A quadcopter stands on two legs, each a 21.9 mm carbon tube that must be removable yet free of play, and this part, 400 a year, fixes one to the underside of a 3 mm plate. The tube's axis meets the underside at the origin and leans outward by 22° from upright; the plate has four 3.4 mm holes on a 40 mm circle there, two of them in line with the lean, for M3 screws from above, and the tube has a 3.2 mm cross hole, parallel to the plate and square to the lean, 12 mm from its end. A hard landing pushes up with 294 N at the foot, 343 mm down the tube's axis, and may also try to twist the leg.

The foot is 343 x sin 22° = 128.5 mm outboard, so the socket passes 38 N m to the plate. I turn it from 6061 bar and mill the flange's face at 22°. Four flats trim the 50 mm flange to a corner round each tapped hole.

The body is 26 mm outside with a 22 mm bore, and sees about 43 MPa below the flange. The tube enters 58 mm, up to a shoulder. That length keeps 0.1 mm of play to about 0.1°, and a pinch at the mouth takes up the rest: a 1.5 mm slit on the outer side and two lugs with an M3 screw, 14.2 mm from the axis so that the lugs hardly bend.

A cross screw 22 mm below the origin keeps the leg in and clocks it. Its holes lie at the sides, where the landing's bending stress is least.

CAD program (CadQuery, mm):

```python
"""Leg socket. About the strut's axis (Z), with the origin on the flange's face."""

import math

import cadquery as cq

SPLAY = 22                           # strut from upright
M3 = 3
M3_CLEAR = 3.4
M3_CLOSE = 3.2                       # ISO 273 fine, where a screw pins a tube
LEAD_IN = 0.5                        # chamfer at the bore's mouth, where the tube enters
LEG_BORE = 22                        # H7
SOCKET_D, SOCKET_L = 26, 68
SOCKET_SHOULDER, SHOULDER_BORE = 10, 20
SOCKET_SPOT_DEPTH = 0.5              # seats of the cross screw that clocks and keeps the strut
FLANGE_D, FLANGE_DEPTH, FLANGE_FLATS = 50, 13, 38
FLANGE_PCD = 40                      # four screws
SCALLOP_D, SCALLOP_AT = 26, 26       # two, in the flange's thick side
TAP_DRILL, TAP_DEPTH, TAP_DRILL_DEPTH = 2.5, 7, 8.5
LUG_W, LUG_H, LUG_OUT, LUG_R = 13, 8, 18.5, 2
PINCH_OUT, PINCH_SPOT_D = 14.2, 6    # close to the strut, so that the lugs hardly bend
SLIT_W = 1.5
SLIT_SAW_D, SLIT_SAW_OUT, SLIT_SAW_UP = 32, 24, 16   # the slit runs out in the arc of its saw
TEE_SHOULDER = 13
TEE_SCREW_ZS = (0, 25)
SPOT_D = 9
PINCH_Z = -SOCKET_L + LUG_H / 2
STRUT_HOLE_IN = TEE_SCREW_ZS[1] - TEE_SHOULDER   # from either end
CROSS_Z, CROSS_SEAT = -SOCKET_SHOULDER - STRUT_HOLE_IN, SOCKET_D / 2 - SOCKET_SPOT_DEPTH
FLANGE_FACE = cq.Plane(              # the bottom plate, seen from the socket
    origin=(0, 0, 0),
    xDir=(1, 0, 0),
    normal=(0, -math.sin(math.radians(SPLAY)), math.cos(math.radians(SPLAY))),
)


def lugs():
    """The socket's mouth with its pinch lugs, which point outward (-Y)."""
    mouth = cq.Workplane("XY", origin=(0, 0, -SOCKET_L))
    return (
        mouth.circle(SOCKET_D / 2).extrude(LUG_H)
        .union(mouth.center(0, -LUG_OUT / 2).rect(LUG_W, LUG_OUT).extrude(LUG_H))
        .edges("|Z")
        .filter(lambda e: abs(abs(e.Center().x) - LUG_W / 2) < 1e-6)
        .fillet(LUG_R)
    )


# four flats leave a corner for each screw
flats = cq.Workplane(FLANGE_FACE).polygon(4, FLANGE_FLATS * math.sqrt(2)).extrude(-FLANGE_D)
scallops = (
    cq.Workplane(FLANGE_FACE)
    .polarArray(SCALLOP_AT, 45, 90, 2)
    .circle(SCALLOP_D / 2)
    .extrude(-FLANGE_D)
)
under_flange = cq.Workplane("XY", origin=(0, 0, -FLANGE_DEPTH))

socket = (
    under_flange.circle(FLANGE_D / 2).extrude(FLANGE_D / 2)
    .intersect(flats)
    .cut(scallops)
    .union(under_flange.circle(SOCKET_D / 2).extrude(-(SOCKET_L - FLANGE_DEPTH)))
    .union(lugs())
)
socket = (
    socket.faces("<Z").workplane(origin=(0, 0, 0))
    .cboreHole(SHOULDER_BORE, LEG_BORE, SOCKET_L - SOCKET_SHOULDER)
)
socket = (
    socket.faces("<Z").edges("%CIRCLE")
    .filter(lambda e: abs(e.radius() - LEG_BORE / 2) < 1e-6)
    .chamfer(LEAD_IN)
)

slit = (
    cq.Workplane("YZ")
    .center(-SLIT_SAW_OUT, -SOCKET_L)
    .slot2D(2 * SLIT_SAW_UP + SLIT_SAW_D, SLIT_SAW_D, 90)
    .extrude(SLIT_W / 2, both=True)
)
socket = socket.cut(slit)

pinch = cq.Workplane("YZ", origin=(LUG_W / 2, -PINCH_OUT, PINCH_Z))
socket = (
    socket.copyWorkplane(pinch)
    .cboreHole(M3, M3_CLEAR, LUG_W / 2, LUG_W)  # clear in one lug, tapped in the other
    .cut(pinch.circle(PINCH_SPOT_D / 2).extrude(LUG_R))  # seat of the head
)

# the cross screw, close under the flange
socket = socket.cut(
    cq.Workplane("YZ", origin=(0, 0, CROSS_Z)).circle(M3_CLOSE / 2).extrude(SOCKET_D, both=True)
)
for side in (1, -1):
    socket = socket.cut(
        cq.Workplane("YZ", origin=(side * CROSS_SEAT, 0, CROSS_Z))
        .circle(SPOT_D / 2)
        .extrude(side * 2 * SOCKET_SPOT_DEPTH)
    )

# tapped M3; the outer one goes through
for diameter, depth in ((M3, TAP_DEPTH), (TAP_DRILL, TAP_DRILL_DEPTH)):
    socket = (
        socket.copyWorkplane(cq.Workplane(FLANGE_FACE))
        .polarArray(FLANGE_PCD / 2, 0, 360, 4)
        .hole(diameter, depth)
    )

result = socket
```
